On the left flank of a small drone, a window must glow blue so that the pilot sees which way the aircraft points.

Datum: centre of the four rotors, y to the nose, z up from the floor.

- The window's corners (y, z) are (-48, 23.4), (-33, 23.2), (-31.7, 29.9) and (-48.4, 28), rounded to 1 mm. It is cut straight through along x.
- The wall is 1 mm thick and leans inward, by about 27° at the window's rear and 20° at its front. At y = -40 its outside lies at x = -14.5 for z = 23.3.
- A blue side-looking LED shines from a board whose edge is at x = -10, z = 23 to 23.8.
- The piece is fitted from inside, before the shell is closed, and must not be pushed out or fall in.
- The single LED should not show as one bright dot.
- Volume: 50,000 a year.

Light has to pass and a knock must not crack the piece, so it is moulded in translucent blue polycarbonate.

The lens follows the window's outline with 0.1 of play all round. It is flat, while the wall twists by 7°: it stands about 0.3 proud at the front, and at the rear from flush at the sill to 0.6 at the top.

Four shallow V-flutes at a pitch of 3 mm cross its face. They don't break up the LED's spot: the LED sits some 4 behind the face, and over that distance their 15° slopes shift its image by only about 0.5. The polycarbonate itself must spread the light, so it has to be a light-diffusing grade and not a clear tint. Hold a sample 2.7 thick in front of the LED before the mould is cut, to see whether that is enough.

A flange behind the wall keeps the lens from being pushed out. It is 0.5 larger than the window and set 0.9 lower, so it laps the sill by about 1.4 and the slanting ends by 0.6 to 0.7. At the front it starts about 1.25 behind the outer face, which leaves about 0.25 for the adhesive that keeps it from falling in. Flange and lens lie parallel to the flank there. Toward the rear the wall's twist opens this gap to about 0.6 at the sill and closes it at the flange's top, so the adhesive must be one that fills 0.6.

The model, in build123d:

```python
"""Left flank light."""

from bisect import bisect
from functools import cache
from build123d import *

SPINE = [(-69, 15.2, 20.5, 14.5, 22.4, 9.5, 22.9), (-66.3, 16.5, 20.5, 15.4, 23.2, 9.5, 24.1), (-64, 17.3, 20.5, 14.6, 23.8, 8, 26.1),
         (-61, 18, 20.5, 11.3, 27, 8.2, 29.6), (-57.5, 17.6, 19.6, 10.7, 27.9, 8.3, 30.3), (-51, 17.5, 17.2, 11, 28.9, 8.7, 31.3),
         (-37, 17.3, 16.3, 11.6, 31, 9.6, 33.5), (-25, 17.3, 16.3, 12.1, 32.8, 10.2, 35.3), (0, 17.3, 16.3, 13.3, 36.5, 11.3, 39.2),
         (14, 17.3, 16.3, 14.1, 38.4, 12, 41.1), (32, 17.3, 16.3, 15.3, 39.2, 12.8, 42.1), (35.5, 17.3, 16.3, 15.5, 39.3, 13, 42.3),
         (41.5, 17.9, 16.8, 17.4, 39.5, 14.8, 42.7), (52, 17.8, 19, 17.4, 40, 14.9, 43.2), (60, 17.8, 20.5, 17.4, 40, 14.9, 43.2),
         (67, 17.8, 20.5, 17.4, 39.2, 14.9, 42.4), (72, 17.8, 20.5, 17.4, 36.9, 14.9, 40.2), (76.6, 17.8, 20.5, 17.5, 31.5, 14.9, 34.8)]
FLANK_LIGHT = [(-48, 23.4), (-33, 23.2), (-31.7, 29.9), (-48.4, 28)]  # corners: y, z
FLANK_RIBS, FLANK_RIB_PITCH, FLANK_FLANGE = 4, 3, 1.35


def glide(rows, t):
    """The row at t, on a smooth curve through the given rows that never overshoots them."""
    k = min(max(bisect([row[0] for row in rows], t) - 1, 0), len(rows) - 2)
    step = rows[k + 1][0] - rows[k][0]
    u, out = (t - rows[k][0]) / step, []
    for i in range(1, len(rows[0])):
        rates = [(b[i] - a[i]) / (b[0] - a[0]) for a, b in zip(rows, rows[1:])]
        slopes = [rates[0], *(2 * p * q / (p + q) if p * q > 0 else 0 for p, q in zip(rates, rates[1:])), rates[-1]]
        out.append((1 + 2 * u) * (1 - u) ** 2 * rows[k][i] + u * u * (3 - 2 * u) * rows[k + 1][i]
                   + step * u * (1 - u) * ((1 - u) * slopes[k] - u * slopes[k + 1]))
    return out


def block(x, y, z):
    """A box from ranges along x, y and z."""
    return Solid.make_box(max(x) - min(x), max(y) - min(y), max(z) - min(z), Plane((min(x), min(y), min(z))))


def prism(points, plane, start, end, radius=0.0):
    """A polygon on a plane, extruded between two offsets from it."""
    with BuildPart() as bar:
        with BuildSketch(plane.offset(start)) as outline:
            Polygon(*points, align=None)
            if radius:
                fillet(outline.vertices(), radius)
        extrude(amount=end - start, dir=plane.z_dir)
    return bar.part.solid()


def flank_opening(play, x0, x1):
    """The outline of the right flank light, along x."""
    with BuildPart() as opening:
        with BuildSketch(Plane.YZ.offset(x0)) as outline:
            Polygon(*FLANK_LIGHT, align=None)
            if play:
                offset(amount=-play, kind=Kind.INTERSECTION)
            fillet(outline.vertices(), 1 - play)
        extrude(amount=x1 - x0)
    return opening.part.solid()


def flank_x(y, z):
    foot_x, foot_z, shoulder_x, shoulder_z, *_ = glide(SPINE, y)
    return foot_x + (shoulder_x - foot_x) * (z - foot_z) / (shoulder_z - foot_z)


def flank_plane(out):
    """A plane for the twisted right flank, with its slope at the window's front, moved outward along x."""
    (y0, z0), (y1, z1), (_, z2), (_, z3) = FLANK_LIGHT
    a, b, c = (Vector(flank_x(y, z) + out, y, z) for y, z in ((y0, (z0 + z3) / 2), (y1, z1), (y1, z2)))
    return Plane(a, x_dir=(b + c) / 2 - a, z_dir=(b - a).cross(c - a))


def flank_slice(inner, outer):
    """A layer parallel to flank_plane, between two distances from it along x."""
    reach = (outer - inner) * flank_plane(0).z_dir.X
    return flank_plane(inner) * block((-10, 30), (-15, 15), (0, reach))


@cache
def make_flank_light_right():
    """A fluted lens that is set in from inside."""
    middle = (FLANK_LIGHT[1][0] - FLANK_LIGHT[0][0]) / 2
    with BuildPart() as light:
        add(flank_opening(0.1, 5, 20) & flank_slice(-2.5, 0.35))
        # Flange behind the wall
        add(flank_opening(-0.5, 5, 20).moved(Location((0, 0, -0.9))) & flank_slice(-2.5, -FLANK_FLANGE))
        for k in range(FLANK_RIBS):
            along = middle + FLANK_RIB_PITCH * (k - (FLANK_RIBS - 1) / 2)
            flute = [(0, 0.1), (1.8, 0.6), (-1.8, 0.6)]
            add(flank_plane(0) * prism([(u + along, w) for u, w in flute], Plane.XZ, -10, 10), mode=Mode.SUBTRACT)
    return light.part


with BuildPart() as light:
    add(make_flank_light_right())
    mirror(about=Plane.YZ, mode=Mode.REPLACE)

result = light.part
```
